First gear of a servo's reduction, on the motor's own shaft. The shaft is 1.5 mm, knurled, and ends 4.7 mm above the motor's face, which is the datum here. A 6 mm boss round the shaft stands 1.2 mm above that face, and a ceiling lies at 5.1 mm.

The pinion drives a 52-tooth brass wheel: module 0.3, 20° pressure angle, profile shift −0.4, centre distance 9.3 mm, reduction 5.2:1. The backlash is all in the wheel, whose teeth are cut 0.06 mm thinner. The wheel's teeth lie between 2.95 and 4.05 mm. Motor and pinion go in together along the axis, through a hole that narrows to 5.1 mm.

The motor stalls at 4.2 mN m and runs at 16,700 rpm in both directions, in grease. Yearly need: 100,000.

A reduction of 5.2 from 52 teeth means 10 teeth. The 9.3 mm centre distance then sets the profile shift at +0.4, which also removes almost all the undercut that so few teeth would have.

The stall force is only 4.2 / 1.5 = 2.8 N. Over the wheel's 1.1 mm face that is about 28 MPa at the tooth root, so free-cutting brass is enough. It is turned from bar, drilled and hobbed.

The bore is 1.45 mm for the 1.5 mm knurl. About 0.5 mm of metal remains between bore and tooth root. The pinion is 2.5 mm long and ends flush with the shaft, so it covers the wheel with at least 0.5 mm of full tooth to spare at each side and grips more of the knurl than the mesh alone would ask. The tips are 3.84 mm across and pass the hole freely. Chamfers at both ends help the teeth slide into mesh.

The part in build123d (millimetres):

```python
"""Motor pinion. Its lower end is at z = 0, which lies 2.2 mm above the motor's face."""

from collections import namedtuple
from math import acos, cos, pi, radians, sin, tan
from build123d import *

Stage = namedtuple("Stage", "module pinion wheel shift backlash")
STAGE_1 = Stage(0.3, 10, 52, -0.4, 0.06)
PINION_SHIFT = 0.4


def pinion_of(stage):
    return dict(module=stage.module, teeth=stage.pinion, shift=PINION_SHIFT, backlash=0, pressure_angle=20)


def tip_d(gear):
    return gear["module"] * (gear["teeth"] + 2 + 2 * gear["shift"])


LEAD_IN = 0.15
MOTOR_PINION_L = 2.5
MOTOR_PINION_BORE = 1.45


def level(z):
    return Plane.XY.offset(z)


def polar(r, angle):
    return r * cos(angle), r * sin(angle)


def tooth_angle(r, module, teeth, shift, backlash, pressure_angle):
    """Half the angle that one involute tooth spans at a radius."""
    alpha, pitch = radians(pressure_angle), module * teeth / 2
    roll = acos(min(pitch * cos(alpha) / r, 1))
    thickness = module * (pi / 2 + 2 * shift * tan(alpha)) - backlash
    return thickness / (2 * pitch) + tan(alpha) - alpha - tan(roll) + roll


def tooth_outline(module, teeth, shift, backlash, pressure_angle):
    """All teeth of a spur gear, the first on +X; their tips run just past the turned blank."""
    alpha, pitch = radians(pressure_angle), module * teeth / 2
    base, root = pitch * cos(alpha), pitch - module * (1.25 - shift)
    top, foot = pitch + module * (1 + shift) + 0.01, max(base, root + 0.3 * module)

    def half(r):
        return tooth_angle(r, module, teeth, shift, backlash, pressure_angle)

    radii, edges = [foot + (top - foot) * (k / 4) ** 1.5 for k in range(5)], []
    for k in range(teeth):
        mid, step = 2 * pi * k / teeth, 2 * pi / teeth
        rising = [Vector(polar(r, mid - half(r))) for r in radii]
        falling = [Vector(polar(r, mid + half(r))) for r in reversed(radii)]
        gap = [falling[-1], polar(root, mid + step / 2), polar(foot, mid + step - half(foot))]
        edges += [Edge.make_spline(rising), Edge.make_three_point_arc(rising[-1], polar(top, mid), falling[0]),
                  Edge.make_spline(falling), Edge.make_three_point_arc(*gap)]
    return Face(Wire(edges))


def turned(profile):
    """A solid of revolution about Z from (radius, z) corners."""
    with BuildPart() as body:
        with BuildSketch(Plane.XZ):
            Polygon(*profile, align=None)
        revolve(axis=Axis.Z)
    return body.part


def tooth_gaps(gear, z0, z1):
    """What the hob takes away between two heights."""
    with BuildPart() as gaps:
        with BuildSketch(level(z0)):
            Circle(tip_d(gear) / 2 + 1)
            add(tooth_outline(**gear), mode=Mode.SUBTRACT)
        extrude(amount=z1 - z0)
    return gaps.part


def bore_profile(d, z0, z1, lead=LEAD_IN):
    """A bore with a lead-in at each end, from the top down."""
    return [(d / 2 + lead, z1), (d / 2, z1 - lead), (d / 2, z0 + lead), (d / 2 + lead, z0)]


def hobbed(profile, gear, z0, z1, bore=None):
    with BuildPart() as part:
        add(turned(profile))
        add(tooth_gaps(gear, z0, z1), mode=Mode.SUBTRACT)
        if bore:
            with BuildSketch():
                Polygon(*bore, align=None)
            extrude(amount=max(z for _, z in profile), mode=Mode.SUBTRACT)
    return part.part


tip, top = tip_d(pinion_of(STAGE_1)) / 2, MOTOR_PINION_L
profile = [(tip - LEAD_IN, 0), (tip, LEAD_IN), (tip, top - LEAD_IN), (tip - LEAD_IN, top)] + bore_profile(MOTOR_PINION_BORE, 0, top)

result = hobbed(profile, pinion_of(STAGE_1), 0, top)
```
